This is the soft face that shuts a small nitrogen valve at 15 to 45 °C; 3,000 a year are needed. It is carried in the end of a steel holder, a hexagon 5.5 across flats and 1.8 high whose lower end is the datum, and it meets a steel land 0.7 mm in diameter round a 0.3 mm hole on the same axis. A spring presses it on with 1.2 N, up to 10 bar adds to that, and each opening pulls at it while the outlet may be under vacuum.

The rubber must seal on a very small land without being cut or creeping away, so it is FKM of 90 Shore A. I expect the 1.2 N to dent it by about 0.04 mm, enough to close over the land; this is to be tested.

A 3 mm face leaves 1.15 mm of rubber all round the land, so a small offset of the holder does no harm. Its face is flush with the holder's end.

The disc is 1 mm thick, which leaves 0.8 mm of steel behind it. Over the rear 0.5 mm it widens to 3.7 mm. Pressed and cured in the holder on a bonding agent, this rim locks behind 0.35 mm of steel all round, so the tip stays in even if the bond lets go.

The model, in build123d:

```python
"""Valve tip. 90 Shore A, which the closing spring's 1.2 N dents by 0.04. Its rim is keyed into the holder's undercut."""

from build123d import *

TIP_D, TIP_T, TIP_KEY_D, TIP_KEY_T = 3, 1, 3.7, 0.5
UP = (Align.CENTER, Align.CENTER, Align.MIN)


def rod(d, z0, z1, mode=Mode.ADD):
    """A round feature on the z axis."""
    with Locations((0, 0, z0)):
        Cylinder(d / 2, z1 - z0, align=UP, mode=mode)


with BuildPart() as tip:
    rod(TIP_D, 0, TIP_T)
    rod(TIP_KEY_D, TIP_T - TIP_KEY_T, TIP_T)

result = tip.part
```
